- Backbone of a robot's left forearm: it joins turn joint to wrist and holds the five servos that pull the fingers' lines.
- Datum: the turn joint's face, z = 0, hand downward, lines in front (-y).
- Joint: 22 mm hub recess; shoulder for a 40 mm bearing ring at z = 2.5; four M4 at x ±8.5, y ±13.
- Wrist axis: along x at z = -154. Between x ±25 the palm swings. Servo horn at +x, four M3 on 14 mm; flanged bearing 5 x 16 x 5 at -x.
- Servos: 36 x 15 x 32 mm each, shafts forward.
- Lines turn on a 6 x 50 pin at y -12.3, z -105. A guide plate is screwed on at z = -119, by two 2.9 mm tapping screws at x ±21, y 3.5.
- Covers leave 81 mm width above, 61 below; sides open 23 mm wide from z -116.6 to the covers' end at z -125.5. Three 2.9 mm tapping screws clamp the frame between them, from y 1 to 6, at x ±34.5, z -20 and at x 0, z -113.5.
- Servo driver board: its front at y 20, on two 2.2 mm tapping screws at x ±28, z -45.
- Pull: 193 N a line at stall, on average 19 mm in front.
- 50 a year.

The lines try to fold the frame forward. With all five stalled, 964 N acts 19 mm in front, or 18 N m. Two side rails, each 3.5 mm thick and 28 deep, have 915 mm³ and 196 mm²: 20 + 5 = 25 MPa. PA12 bears that for short stalls; creep under long grips is to be tested.

Five servos side by side need 75 mm and the rails 7 more, which is over the 81 mm that the covers leave at their widest. They lie in two stepped beds, three above and two below, with the lines 8 mm apart in depth. The servos enter from behind, so no lead has to pass a window.

Nylon powder builds beds, rails and wrist lugs as one piece. Pin and wrist-bearing seats are reamed in a jig. Ribs brace the pin's lugs against the upper bed. The wrist lugs are 9 mm thick and start 0.5 mm outside the palm. Their upper corners lie at y ±10.6, so at z -125.5 the lugs measure 22.32 mm in the covers' 23 mm openings, which leaves 0.34 mm a side where printed faces need 0.3. With corners at y ±11 they would measure 22.93 mm there and leave only 0.04 mm. The wrist horn's four M3 screws clamp 4 mm of nylon without spring washers, and lose preload as it creeps. Their counterbores are still 6 mm in the model and must widen to 7.6 mm, for spring washers 7 mm wide and 0.6 thick; 3.4 mm of thread still holds in the horn. Bores through the upper bed let a key reach the M4 bolts.

The part in build123d (millimetres):

```python
"""Left forearm frame."""

import functools
import math
from typing import NamedTuple
from build123d import *

BOSS_D = 11
PRESS = 0.09
PRINT_PLAY = 0.3  # where a face that is left as printed meets another
SEAT_GAP = 0.3  # the turn joint's hub ends this far inside the bearing ring that it clamps against this frame, so the pilot is longer by as much
FOREARM = 154
LUG_X = (25.5, 34.5)
LUG_R = 13
DRIVER = ((-19, 19), (20, 25), (-56, -30))
DRIVER_EARS = (28, -45)
UPPER_BED, LOWER_BED, SPINE_Y, BED_END, GUIDE_Z = (-14, -9), (-6, -1), (1, 6), -109.5, (-124, -119)  # the servos go into their beds head first, from behind, so that no lead passes a window
LINE_PIN = (6, 50)
LINE_PIN_AT = (-12.3, -105)
LINE_LUG_X = (18.5, 26.5)
RAIL_HALF = (14, 8.5)  # half the depth of the frame's side rails: along the lines, whose pull bends them, and at the wrist
PIVOT_BEARING = (5, 16, 5)
PIVOT_FLANGE = (18, 1)
TURN_LIP = 2.5
TURN_FLANGE_D = 43
TURN_RECESS = (22, 6)
TURN_BOLTS = (8.5, 13)  # they pass midway between the screws of the forearm's servos


class Servo(NamedTuple):
    """The output points along +z and ends at z = 0; the case lies toward +x."""

    x: tuple
    width: float
    z: tuple
    tab: float
    tab_z: tuple
    holes: list
    horn: tuple = ()  # diameter, thickness, bolt circle
    shaft: float = 6


STANDARD = Servo((-10, 30), 20, (-43, -6), 7, (-16, -13.5), [(x, y) for x in (-14.5, 34.5) for y in (-5, 5)], (20, 4, 14))  # 49 x 10 holes
MEDIUM = Servo((-8, 28), 15, (-37, -5), 6, (-14, -12), [(-11.5, 0), (31.5, 0)])


def mount(origin, x, z):
    return Location(Plane(origin, x_dir=x, z_dir=z))


def circle_of(d, count=4, first=45):
    return [(d / 2 * math.cos(a), d / 2 * math.sin(a)) for a in (math.radians(first + k * 360 / count) for k in range(count))]


def both(*spots):
    """Each spot and its mirror image."""
    return [(s * u, v) for u, v in spots for s in (1, -1)]


WRIST_SERVO = mount((LUG_X[0], 0, 0), (0, 0, -1), (1, 0, 0))
FINGER_SERVOS = {name: mount((x, bed[1] + MEDIUM.tab_z[1], z), (0, 0, way), (0, -1, 0)) for name, x, bed, z, way in [("thumb", -17, UPPER_BED, -45, 1), ("index", -9, LOWER_BED, -75, -1), ("middle", 0, UPPER_BED, -45, 1), ("ring", 9, LOWER_BED, -75, -1), ("little", 17, UPPER_BED, -45, 1)]}
HEADS = {"ISO4762": lambda d: ({2.5: 4.5, 3: 5.5, 4: 7, 5: 8.5, 6: 10}[d], d), "ISO7380": lambda d: (1.9 * d, 0.55 * d), "TAPPING": lambda d: (1.9 * d, 0.83 * d)}
SPRING_WASHERS, WASHER_PLAY = {3: (3.2, 7, 0.6), 4: (4.3, 9, 1)}, 0.6  # DIN 6796: bore, outside, thickness. Only the M4 bolts have them here, to keep their preload on the nylon; the wrist horn's M3 screws still need them
CLEARANCE = {2.2: 2.6, 2.5: 2.9, 2.9: 3.4, 3: 3.4, 3.5: 4, 4: 4.5, 5: 5.5, 6: 6.6}


class Screws(NamedTuple):
    """A set of like screws, driven along way; their heads, or the spring washers under them, bear at seat on that axis."""

    standard: str
    d: float
    length: float
    way: str
    seat: float
    spots: list
    washer: bool = False

    @property
    def name(self):
        return {"ISO4762": "Cap screw M", "ISO7380": "Button screw M", "TAPPING": "Tapping screw "}[self.standard] + f"{self.d:g}x{self.length:g}"

    def along(self, depth):
        return self.seat + (depth if self.way[0] == "+" else -depth)


def horn_screws(servo, length, grip):
    return Screws("ISO4762", 3, length, "-z", grip, circle_of(servo.horn[2]))


TURN_LINK_BOLTS = Screws("ISO4762", 4, 16, "+z", -5, [(u * TURN_BOLTS[0], v * TURN_BOLTS[1]) for u in (1, -1) for v in (1, -1)], washer=True)
FOREARM_SCREWS = Screws("TAPPING", 2.9, 16, "-y", SPINE_Y[1] + 3, [*both((34.5, -20)), (0, -113.5)])
GUIDE_SCREWS = Screws("TAPPING", 2.9, 13, "+z", GUIDE_Z[0], both((21, 3.5)))
BED_SCREWS = Screws("TAPPING", 2.2, 6.5, "+z", MEDIUM.tab_z[0], MEDIUM.holes)
DRIVER_SCREWS = Screws("TAPPING", 2.2, 9.5, "-y", DRIVER[1][0] + 1.6, both(DRIVER_EARS))


def pivot_at(x):
    """A pivot on the x axis: z points outward, from the wrist lug's inner face at x."""
    return mount((x, 0, 0), (0, 0, 1), (math.copysign(1, x), 0, 0))


ADD = Mode.ADD
CUT = Mode.SUBTRACT
AXES = dict(x=Vector(1, 0, 0), y=Vector(0, 1, 0), z=Vector(0, 0, 1))


def across(axis, at):
    """The sketch plane across an axis. Its coordinates are y, z for x; x, z for y; x, y for z."""
    return dict(x=Plane.YZ.offset(at), y=Plane.XZ.offset(-at), z=Plane.XY.offset(at))[axis]


def polygon(points, r=0):
    with BuildSketch() as sketch:
        Polygon(*points, align=None)
        if r:
            fillet(sketch.vertices(), r)
    return sketch.face()


def oblong(width, height, r=0, at=(0, 0)):
    with BuildSketch() as sketch, Locations(at):
        RectangleRounded(width, height, r) if r else Rectangle(width, height)
    return sketch.face()


def lever(r, corners, corner_r=0):
    """A round end about the origin, joined by its tangents to the first and the last corner, which run anticlockwise."""
    def touch(p, way):
        a = math.atan2(p[1], p[0]) + way * math.acos(r / math.hypot(*p))
        return r * math.cos(a), r * math.sin(a)

    first, last = touch(corners[0], -1), touch(corners[-1], 1)
    with BuildSketch() as sketch:
        with BuildLine():
            Polyline(first, *corners, last)
            TangentArc(last, first, tangent=Vector(*last) - Vector(*corners[-1]))
        make_face()
        if corner_r:
            fillet([v for v in sketch.vertices() if math.hypot(v.X, v.Y) > r + 1], corner_r)
    return sketch.face()


def prism(face, axis, a, b):
    return Solid.extrude(across(axis, a) * face, AXES[axis] * (b - a))


def slab(face, axis, a, b, mode=ADD):
    add(prism(face, axis, a, b), mode=mode)


def block(xs, ys, zs, mode=ADD, r=0, axis="z"):
    u, v, w = dict(x=(ys, zs, xs), y=(xs, zs, ys), z=(xs, ys, zs))[axis]
    slab(oblong(abs(u[1] - u[0]), abs(v[1] - v[0]), r, (sum(u) / 2, sum(v) / 2)), axis, *w, mode)


def cylinders(d, axis, a, b, spots):
    return [Solid.make_cylinder(d / 2, abs(b - a), Plane(across(axis, min(a, b)).from_local_coords(tuple(p)), z_dir=AXES[axis])) for p in spots]


def rod(d, axis, a, b, spots=((0, 0),), mode=ADD):
    add(cylinders(d, axis, a, b, spots), mode=mode)


def hole(d, axis, a, b, spots=((0, 0),)):
    rod(d, axis, a, b, spots, CUT)


def turned(profile, axis="z", at=(0, 0), mode=ADD):
    """Revolves a profile of (radius, height) points, or such a face, about an axis."""
    face = profile if isinstance(profile, Face) else polygon(profile)
    add(Plane(across(axis, 0).from_local_coords(tuple(at)), z_dir=AXES[axis]) * Solid.revolve(Plane.XZ * face, 360, Axis.Z), mode=mode)


def seat(d, z, depth, lead=0.5):
    """A round seat sunk from z, with its lead-in."""
    way = math.copysign(1, depth)
    turned([(0, z), (d / 2 + lead, z), (d / 2, z + way * lead), (d / 2, z + depth), (0, z + depth)], mode=CUT)


def head_room(screws):
    """The diameter of a counterbore for a screw's head or its washer."""
    return SPRING_WASHERS[screws.d][1] + WASHER_PLAY if screws.washer else round(HEADS[screws.standard](screws.d)[0] + 0.9)


def clear(screws, through, sink=0):
    """Clearance holes, and counterbores that reach sink behind the heads."""
    hole(CLEARANCE[screws.d], screws.way[1], screws.seat, screws.along(through), screws.spots)
    if sink:
        hole(head_room(screws), screws.way[1], screws.seat, screws.along(-sink), screws.spots)


def pilot(screws, start=0, past=1.5):
    """Holes for tapping screws."""
    hole(round(0.8 * screws.d, 1), screws.way[1], screws.along(start), screws.along(screws.length + past), screws.spots)


def bosses(screws, a, b, inside=None, d=BOSS_D):
    """Bosses from a to b on the screws' axis, which end in the wall of a cover if its inside is given."""
    for boss in cylinders(d, screws.way[1], a, b, screws.spots):
        add(boss & inside if inside else boss)


def pivot_seat():
    """A bore that is reamed right through the cheek, and the recess that stops the bearing's flange."""
    hole(PIVOT_FLANGE[0] + 2 * PRINT_PLAY, "z", 0, PIVOT_FLANGE[1])
    seat(PIVOT_BEARING[1] - PRESS, PIVOT_FLANGE[1], 14, 0.3)


def turn_spigot(sink=0):
    """What the turning link of a turn joint has: a shoulder for the inner ring, a pilot for the hub, and four bolt holes."""
    r, end = (TURN_RECESS[0] - PRINT_PLAY) / 2, TURN_LIP + SEAT_GAP + 2
    turned([(0, 0), (TURN_FLANGE_D / 2, 0), (TURN_FLANGE_D / 2, TURN_LIP), (r, TURN_LIP), (r, end - 0.5), (r - 0.5, end), (0, end)])
    clear(TURN_LINK_BOLTS, 10, sink)


@functools.cache
def make_left_forearm_frame():
    (deep, slim), pin_z = RAIL_HALF, LINE_PIN_AT[1]
    rail = polygon([(-deep, -3), (deep, -3), (deep, -90), (slim, -112), (slim, GUIDE_Z[0]), (-slim, GUIDE_Z[0]), (-slim, pin_z + 4), (-deep, pin_z + 7)])
    with BuildPart() as part:
        rod(79, "z", TURN_LINK_BOLTS.seat, 0)
        for s in (1, -1):
            slab(rail, "x", s * 26, s * 29.5)
            with Locations((0, 0, -FOREARM)):
                slab(lever(LUG_R, [(10.6, FOREARM + GUIDE_Z[1] + 2), (-10.6, FOREARM + GUIDE_Z[1] + 2)], 4), "x", s * LUG_X[0], s * LUG_X[1])  # narrower at the top, to clear the covers' 23 mm openings
            block((s * 28, s * 39), SPINE_Y, (-26, -3))
        fillet(part.edges().filter_by(lambda e: abs(abs(e.center().X) - LUG_X[1]) < 0.01 and e.center().Z < -100), 2.5)
        block((-27, 27), UPPER_BED, (-62, -3))
        block((-27, 27), (UPPER_BED[0], LOWER_BED[1]), (-63, -59.5))
        block((-27, 27), LOWER_BED, (BED_END, -60))
        block((-27, 27), (LOWER_BED[0], SPINE_Y[1]), (BED_END - 2.5, BED_END))
        block((-27, 27), SPINE_Y, (GUIDE_Z[1], BED_END))
        for xs in (LINE_LUG_X, [-x for x in LINE_LUG_X]):  # ribs brace the line pin's lugs against the upper bed and the guide's screws
            block(xs, (UPPER_BED[0], LOWER_BED[1]), (BED_END, -62))
            block(xs, (-slim, slim), (GUIDE_Z[1], BED_END))
        hole(8.3, "y", LOWER_BED[0], SPINE_Y[0], FOREARM_SCREWS.spots[2:])
        bosses(DRIVER_SCREWS, 0, DRIVER[1][0], d=5.5)
        pilot(DRIVER_SCREWS)
        bosses(GUIDE_SCREWS, GUIDE_Z[1], GUIDE_Z[1] + 12, d=7.5)
        with Locations((0, *LINE_PIN_AT)):
            reach = SPINE_Y[0] + 1 - LINE_PIN_AT[0]
            for s in (1, -1):
                slab(lever(6, [(reach, -7), (reach, 15)]), "x", s * LINE_LUG_X[0], s * LINE_LUG_X[1])
            hole(LINE_PIN[0] - PRESS, "x", -LINE_LUG_X[1], LINE_LUG_X[1])
        pilot(GUIDE_SCREWS)
        for servo in FINGER_SERVOS.values():
            with Locations(servo):
                half = MEDIUM.width / 2 + PRINT_PLAY
                block((MEDIUM.x[0] - PRINT_PLAY, MEDIUM.x[1] + PRINT_PLAY), (-half, half), (MEDIUM.z[0], 0), CUT)
                pilot(BED_SCREWS)
        hole(head_room(TURN_LINK_BOLTS), "z", TURN_LINK_BOLTS.seat, -64, TURN_LINK_BOLTS.spots)  # the bolts and their driver pass the upper bed
        clear(FOREARM_SCREWS, 8)
        turn_spigot()
        with Locations((0, 0, -FOREARM)):
            with Locations(WRIST_SERVO):
                clear(horn_screws(STANDARD, 8, 4), 4, 6)
            with Locations(pivot_at(-LUG_X[0])):
                pivot_seat()
    return part.part


result = make_left_forearm_frame()
```
